- Rear disc of a wafer-dryer rotor: ties the cassette's cage to the drive.
- Datum: rotor axis and the disc's front face; x right, y up, mm.
- Drive stub, 316L: plug of 34 mm on the axis, from behind.
- Cage, 316L: 8 mm rods at (±83, 34), (±83, −28), (±56, −66); 10 mm rods at (±37, 71.5); 6 mm cassette pins, 316, at (±62, 0). Rails, stops and a counterweight are fixed to the faces, within 128 mm of the axis.
- Bowl: 296 mm inside, floor 22 mm behind the datum; shaft nose 12 mm behind.
- 2,800 rpm. The 1.2 kg cassette sits 3 mm off the axis: 309 N, half of it here.
- Balance must stay adjustable on the finished rotor.
- Deionized water, hydrogen peroxide, hot nitrogen; no rust, few crevices.
- 300 a year.

The disc's own mass hardly loads it. At 293 rad/s its rim runs at 39 m/s, and a free ring there would carry 8,000 × 39² = 12 MPa. Balance, clean joints and fit in the bowl decide the shape.

It is 268 mm across, which leaves 14 mm to the bowl all round and about 6 mm of steel outside the outermost welded piece. At 8 mm thick it holds each rod over 8 mm of length and ends 4 mm short of the shaft's nose.

316L stands the water and peroxide and welds to the cage. A laser-cut blank is turned on both faces and the rim, because a true disc needs less balancing.

The holes for rods and pins are 0.02 mm undersize. The pieces are pressed in before welding, so no gap is left to hold water.

Four M8 threads at 89 mm radius, a quarter turn apart, take set screws. Changing one trims the balance without grinding, though threads can hold water.

The model, in build123d:

```python
"""Rotor plate."""

import math
from build123d import *

UP = (Align.CENTER, Align.CENTER, Align.MIN)
DOWN = (Align.CENTER, Align.CENTER, Align.MAX)
SIDES = (-1, 1)


def polar(r, angle):
    return r * math.cos(math.radians(angle)), r * math.sin(math.radians(angle))


PRESS = 0.02
ROTOR_D = 268
ROTOR_T = 8
PLUG_D = 34
ROD_D = 8
RETAINER_D = 10
RODS = [(s * x, y) for s in SIDES for x, y in ((83, 34), (83, -28), (56, -66))]
RETAINERS = [(s * 37, 71.5) for s in SIDES]  # they hold the wafers' centres below the axis
REST_PIN = 6
REST_PINS = [(s * 62, 0) for s in SIDES]
PLATE_TRIMS = [polar(89, a) for a in range(0, 360, 90)]


def level(points, z):
    return [(x, y, z) for x, y in points]


def drill(places, d, depth, along=(0, 0, -1), mode=Mode.SUBTRACT):
    with Locations(*[Plane(p, z_dir=along).location for p in places]):
        Cylinder(d / 2, depth, align=UP, mode=mode)


with BuildPart() as back:
    Cylinder(ROTOR_D / 2, ROTOR_T, align=DOWN)
    chamfer(back.edges().filter_by(GeomType.CIRCLE), 1)
    drill([(0, 0, 0)], PLUG_D, ROTOR_T)
    drill(level(RODS, 0), ROD_D - PRESS, ROTOR_T)
    drill(level(RETAINERS, 0), RETAINER_D - PRESS, ROTOR_T)
    drill(level(REST_PINS, 0), REST_PIN - PRESS, ROTOR_T)
    drill(level(PLATE_TRIMS, 0), 8, ROTOR_T)

result = back.part
```
